Under each motor of a 79 g toy quadcopter goes a part that is foot and motor retainer in one. Axis: the motor's; z 0 is the floor, mm.

- Motor: can 8 across, lower end at z 9, some cans slightly longer. It pushes on this part at every landing. Two 0.6 leads leave its end and must get out sideways, in one direction.
- Sleeve round the motor: three loops at 120°, inner radius 5.2, upper edges at z 17.8, each with a slot 2.7 wide behind it, which ends at z 19.8 and opens to 3.6 below z 12.8. The leads' way out lies midway between two loops.
- Fitted from below by hand, without tools, in any of the three positions.
- One foot may touch down first with the whole weight.
- 400,000 a year, four to each toy.

With 400,000 to fit by hand, a snap is the right fastening, and PP bends without tiring. Three hooks, 2.2 mm wide, rise through the slots and catch over the loops. Each has to bend about 0.35 mm over a free length of 7.6 mm at 0.7 mm thickness. The strain is 1.5 x 0.72 x 0.35 / 7.65² = 0.65 %, which is low for PP.

The barbs sit at z 18.05, a quarter of a millimetre above the loops' edges, so the hooks still snap when a can is long.

The rim, 0.9 mm thick, carries the can's edge, and a landing goes straight from the toe into the motor and not into the hooks. Below the rim the cap narrows to a cup and a 3.2 mm toe, cored from above to save material. Three notches in the rim, one between each two hooks, let the leads out whichever way the cap is turned.

CAD program (CadQuery, mm):

```python
"""Foot cap. About the rotor axis. Its rim carries the motor, three hooks snap over the loops of the motor's sleeve."""

import math
import cadquery as cq

WALL = 0.9
SEAM = 26  # height where the toy's two halves meet; the motor's place is reckoned from it
GROOVE_W = 1.5
MOTOR_D = 8
MOTOR_L = 16
MOTOR_TOP = SEAM - 1
MOTOR_END = MOTOR_TOP - MOTOR_L
POD_WAIST = 17.8
SLOT_R = 5.2
LATCH_Z = POD_WAIST + 0.25  # the hooks still snap under the longest can
CUP_D, CUP_Z, TAB_Z, TOE_D = 5.8, 4.8, 10.4, 3.2
HOOK_W, HOOK_T, HOOK_LEAN, BARB = 2.2, 0.8, 2.1, 0.35


def slope(degrees):
    return math.tan(math.radians(degrees))


def block(at, size, low, high, draft):
    """A drafted block, `size` at its root `low`, narrower toward `high`."""
    up = 1 if high > low else -1
    root = cq.Plane(origin=(*at, low), xDir=(1, 0, 0), normal=(0, 0, up))
    return cq.Workplane(root).rect(*size).extrude(abs(high - low), taper=draft)


def hook_face(z):
    """Radius of the hooks' outer face: they lean outward."""
    return SLOT_R - 0.1 - (POD_WAIST - z) * slope(HOOK_LEAN)


def sector(points, arc):
    """A profile (radius, height) revolved through `arc` degrees, centred on +x."""
    return (
        cq.Workplane("XZ")
        .polyline(points)
        .close()
        .revolve(arc, (0, 0, 0), (0, 1, 0))
        .rotate((0, 0, 0), (0, 0, 1), -arc / 2)
    )


rim, latch = MOTOR_D / 2 + 0.05, LATCH_Z
cap = (
    cq.Workplane("XZ")
    .moveTo(0, 0)
    .radiusArc((TOE_D / 2 - 0.1, 1.2), -1.55)
    .lineTo(TOE_D / 2, 2.5)
    .lineTo(2.1, 2.9)
    .radiusArc((CUP_D / 2, CUP_Z), -3)
    .lineTo(CUP_D / 2 + 0.1, 6.2)
    .lineTo(rim - 0.03, MOTOR_END - 1)
    .lineTo(rim, MOTOR_END)
    .lineTo(rim - WALL, MOTOR_END)
    .lineTo(rim - WALL - 0.03, MOTOR_END - 0.7)
    .lineTo(CUP_D / 2 - 0.75, 6.5)
    .lineTo(CUP_D / 2 - 0.85, CUP_Z + 0.1)
    .lineTo(1.5, 3.6)
    .lineTo(0.75, 3.1)
    .lineTo(0.6, 1.1)
    .lineTo(0, 1.1)
    .close()
    .revolve(360, (0, 0, 0), (0, 1, 0))
)

tab = sector(
    [
        (rim - 0.8, MOTOR_END - 2.1),
        (hook_face(MOTOR_END - 0.5), MOTOR_END - 0.5),
        (hook_face(TAB_Z), TAB_Z),
        (rim + 0.06, TAB_Z),
        (rim, MOTOR_END),
        (rim - 0.4, MOTOR_END),
    ],
    2 * 19,
)
hook = sector(
    [
        (hook_face(TAB_Z), TAB_Z),
        (hook_face(latch), latch),
        (SLOT_R + BARB, latch),
        (SLOT_R + BARB, latch + 0.4),
        (hook_face(latch) - 0.1, latch + 1.45),
        (hook_face(latch) - HOOK_T + 0.15, latch + 1.45),
        (rim + 0.06, TAB_Z),
    ],
    math.degrees(HOOK_W / SLOT_R),
)
# One between each two hooks, so that the motor leads find their way out however the cap is turned.
notch = block((-MOTOR_D / 2, 0), (3.8, GROOVE_W + 0.4), MOTOR_END + 1, MOTOR_END - 1.8, 3)

for turn in (0, 120, 240):
    cap = cap.union(tab.rotate((0, 0, 0), (0, 0, 1), turn))
    cap = cap.union(hook.rotate((0, 0, 0), (0, 0, 1), turn))
for turn in (0, 120, 240):
    cap = cap.cut(notch.rotate((0, 0, 0), (0, 0, 1), turn))

result = cap
```
